A small splash-proof servo hangs in its frame by this cover, which also carries the output's upper bearing; 3,000 are needed a year. With x from mid-length and z up from the joint, the frame lies at z 0 (opening 23.4 x 12.4 mm, M2 screws at x ±14.5), a 5 mm shaft at x 6 runs in a 5 x 9 x 2.5 bearing from z 6, with a 0.5 mm cord ring above it and the horn's spline from 9.6, and gears up to 9.72 mm wide turn between x -5.55 and 6, up to z 5.65, on 1.4 and 1 mm pins at x -0.15 and -5.55 that end at 7.3. The 23 x 12 mm case below enters by a foot 0.35 mm high, 21.96 x 10.86 mm, which locates the cover, and above it a lip up to z 1, 21.2 x 10.1 mm with 0.5 mm cord round it; M1.4 screws rise to z 2.6 at (±10.3, ±4.8), and the loads are 139 N on the bearing and 41 N sideways at z 12.7.

I mill it from 6061-T6 and anodise it. The outside comes first; then, turned over, the rebate, bearing seat and pin holes are cut in one clamping, so that the gear centres agree.

The ears are 1.3 mm thick. The sideways pull asks about 43 N of each M2 screw and bends an ear to some 40 MPa.

The gear room is 9.9 mm wide, which leaves side walls of 1.05 mm, and its ceiling at 5.75 gives the gears 0.1 mm of end play. The pin holes go up to 7.4, higher than the 7.1 mm shoulder, so a raised pad covers them with 0.3 mm of metal.

The bearing seat is 0.01 mm under the ring, with a lead-in. A shallow relief above it keeps the inner ring free, and a 5.8 mm gland squeezes the shaft's cord to 0.4 mm. The rebate, 22 x 10.9 mm, does the same for the joint's cord. The screw threads are blind, so no water enters by them.

The model, in FreeCAD:

```python
"""Top cover. Heights here count from the servo's base: the joint, z 0 in the brief, lies at z 18.8."""

import FreeCAD as App
import Part
from FreeCAD import Vector

LENGTH, WIDTH, CORNER_R = 23, 12, 0.9
EDGE = 0.1  # edge break
Z_TOP_SEAM = 18.8
Z_SHOULDER = 25.9
Z_PAD = 26.5
Z_STEP = 27.6
Z_BOSS = 28.5
OUTPUT_X = 6
STEP_D, BOSS_D = 10.4, 9.3
PAD_END_X, PAD_R = -10.9, 4.5
EAR_SPAN, EAR_T, EAR_R = 32.8, 1.3, 1.2
EAR_HOLE_D, EAR_HOLE_PITCH = 2.4, 29  # for M2 screws in a 23.4 x 12.4 frame opening
SCREW_INSET = 1.2
SCREW_D = 1.4
SCREW_PITCH = 0.3
SCREW_TAP_DEPTH, SCREW_DRILL_DEPTH = 3.4, 4.4
SCREW_DRILL_D = SCREW_D - SCREW_PITCH
SCREW_GRID = (LENGTH - 2 * SCREW_INSET, WIDTH - 2 * SCREW_INSET)
SCREWS = [(sx * SCREW_GRID[0] / 2, sy * SCREW_GRID[1] / 2) for sx, sy in ((1, 1), (-1, 1), (-1, -1), (1, -1))]
REBATE_L, REBATE_W, REBATE_CUT, REBATE_R, REBATE_DEPTH = 22, 10.9, 3, 2.6, 1.05
LEAD_IN = 0.15
MODULE = 0.3
# Teeth of the gears
MOTOR_PINION, FIRST_WHEEL = 7, 27
CROWN_PINION, THIRD_WHEEL = 8, 28
LAST_PINION, OUTPUT_WHEEL = 10, 31


def centres(pinion, wheel):
    return MODULE * (pinion + wheel) / 2


CENTRE_X = OUTPUT_X - centres(LAST_PINION, OUTPUT_WHEEL)
OUTER_X = CENTRE_X - centres(CROWN_PINION, THIRD_WHEEL)
MOTOR_X = CENTRE_X - centres(MOTOR_PINION, FIRST_WHEEL)
# x and diameter of each pin
CENTRE_PIN, OUTER_PIN = (CENTRE_X, 1.4), (OUTER_X, 1)  # at stall the centre one takes 190 N, and bears on its seats with 55 MPa
PIN_PLAY = 0.005
Z_CEILING = 24.55
Z_PIN_TOP = 26.2
GEAR_ROOM_W = 9.9
SHAFT_HOLE_D = 5.2  # clear of the shaft, which runs in the bearings alone
UPPER_OUTSIDE, UPPER_WIDTH = 9, 2.5
UPPER_SEAT_D = UPPER_OUTSIDE - 0.01
Z_UPPER = 24.8
RELIEF_D, RELIEF_H, GLAND_D, GLAND_H = 8.1, 0.1, 5.8, 0.6


def clipped_corners(length, width, cut):
    x, y = length / 2, width / 2
    return [(x, y - cut), (x - cut, y), (cut - x, y), (-x, y - cut), (-x, cut - y), (cut - x, -y), (x - cut, -y), (x, cut - y)]


def upright_edges(solid):
    return [e for e in solid.Edges if e.BoundBox.ZLength > 0.01]


def rounded_block(length, width, radius, z, height):
    block = Part.makeBox(length, width, height, Vector(-length / 2, -width / 2, z))
    return block.makeFillet(radius, upright_edges(block))


def joint_rebate():
    """The rebate of a case joint, which passes inside the four screws."""
    points = [Vector(x, y, Z_TOP_SEAM) for x, y in clipped_corners(REBATE_L, REBATE_W, REBATE_CUT)]
    block = Part.Face(Part.makePolygon(points + points[:1])).extrude(Vector(0, 0, REBATE_DEPTH))
    return block.makeFillet(REBATE_R, upright_edges(block))


def raised_pad():
    """The raised pad, which runs out of the boss's lower step."""
    r = STEP_D / 2
    a, b = Vector(PAD_END_X, -r, Z_SHOULDER), Vector(OUTPUT_X, -r, Z_SHOULDER)
    c, d = Vector(OUTPUT_X, r, Z_SHOULDER), Vector(PAD_END_X, r, Z_SHOULDER)
    outline = Part.Wire([
        Part.LineSegment(a, b).toShape(),
        Part.Arc(b, Vector(OUTPUT_X + r, 0, Z_SHOULDER), c).toShape(),
        Part.LineSegment(c, d).toShape(),
        Part.LineSegment(d, a).toShape(),
    ])
    pad = Part.Face(outline).extrude(Vector(0, 0, Z_PAD - Z_SHOULDER))
    return pad.makeFillet(PAD_R, [e for e in upright_edges(pad) if abs(e.CenterOfMass.x - PAD_END_X) < 0.001])


def gear_room():
    r = GEAR_ROOM_W / 2
    a, b = Vector(MOTOR_X, -r, Z_TOP_SEAM), Vector(OUTPUT_X, -r, Z_TOP_SEAM)
    c, d = Vector(OUTPUT_X, r, Z_TOP_SEAM), Vector(MOTOR_X, r, Z_TOP_SEAM)
    outline = Part.Wire([
        Part.LineSegment(a, b).toShape(),
        Part.Arc(b, Vector(OUTPUT_X + r, 0, Z_TOP_SEAM), c).toShape(),
        Part.LineSegment(c, d).toShape(),
        Part.Arc(d, Vector(MOTOR_X - r, 0, Z_TOP_SEAM), a).toShape(),
    ])
    return Part.Face(outline).extrude(Vector(0, 0, Z_CEILING - Z_TOP_SEAM))


def face_at(part, z):
    """The largest level face at height z."""
    level = [f for f in part.Faces if f.BoundBox.ZLength < 0.001 and abs(f.CenterOfMass.z - z) < 0.001]
    return max(level, key=lambda f: f.Area)


def rim_at(part, z):
    return face_at(part, z).OuterWire.Edges


def mouth_at(part, z):
    face = face_at(part, z)
    inner_wires = [w for w in face.Wires if not w.isSame(face.OuterWire)]
    return max(inner_wires, key=lambda w: w.Length).Edges


cover = rounded_block(EAR_SPAN, WIDTH, EAR_R, Z_TOP_SEAM, EAR_T)
cover = cover.makeChamfer(EDGE, rim_at(cover, Z_TOP_SEAM) + rim_at(cover, Z_TOP_SEAM + EAR_T))
body = rounded_block(LENGTH, WIDTH, CORNER_R, Z_TOP_SEAM + EAR_T / 2, Z_SHOULDER - Z_TOP_SEAM - EAR_T / 2)
cover = cover.fuse(body).removeSplitter()
cover = cover.makeChamfer(EDGE, rim_at(cover, Z_SHOULDER))
cover = cover.cut(joint_rebate()).removeSplitter()  # rebate
cover = cover.makeChamfer(LEAD_IN, mouth_at(cover, Z_TOP_SEAM))
cover = cover.fuse(raised_pad()).removeSplitter()
cover = cover.makeChamfer(EDGE, rim_at(cover, Z_PAD))
for d, z in ((STEP_D, Z_STEP), (BOSS_D, Z_BOSS)):
    cover = cover.fuse(Part.makeCylinder(d / 2, z - Z_SHOULDER, Vector(OUTPUT_X, 0, Z_SHOULDER))).removeSplitter()
cover = cover.makeChamfer(EDGE, rim_at(cover, Z_BOSS) + rim_at(cover, Z_STEP))
for x in (-EAR_HOLE_PITCH / 2, EAR_HOLE_PITCH / 2):
    cover = cover.cut(Part.makeCylinder(EAR_HOLE_D / 2, EAR_T, Vector(x, 0, Z_TOP_SEAM)))
    cover = cover.cut(Part.makeCone(EAR_HOLE_D / 2, EAR_HOLE_D / 2 + EDGE, EDGE, Vector(x, 0, Z_TOP_SEAM + EAR_T - EDGE)))
# Gear room
cover = cover.cut(gear_room()).removeSplitter()
# Bearing seat with lead-in, relief for the inner ring, and the shaft ring's gland
base = Vector(OUTPUT_X, 0, Z_CEILING)
cover = cover.cut(Part.makeCone(UPPER_SEAT_D / 2 + 2 * EDGE, UPPER_SEAT_D / 2, 2 * EDGE, base))
seat = Z_UPPER + UPPER_WIDTH - Z_CEILING
for d, depth in ((UPPER_SEAT_D, seat), (RELIEF_D, seat + RELIEF_H), (GLAND_D, seat + GLAND_H), (SHAFT_HOLE_D, Z_BOSS - Z_CEILING)):
    cover = cover.cut(Part.makeCylinder(d / 2, depth, base))
# Blind holes for the gear pins and the case screws
for x, d in (CENTRE_PIN, OUTER_PIN):
    base = Vector(x, 0, Z_CEILING)
    cover = cover.cut(Part.makeCylinder((d + PIN_PLAY) / 2, Z_PIN_TOP - Z_CEILING, base))
    cover = cover.cut(Part.makeCone((d + EDGE) / 2, d / 2, EDGE / 2, base))
for x, y in SCREWS:
    base = Vector(x, y, Z_TOP_SEAM)
    cover = cover.cut(Part.makeCylinder(SCREW_D / 2, SCREW_TAP_DEPTH, base))
    cover = cover.cut(Part.makeCylinder(SCREW_DRILL_D / 2, SCREW_DRILL_DEPTH, base))

result = cover.removeSplitter()
Part.show(result)
```
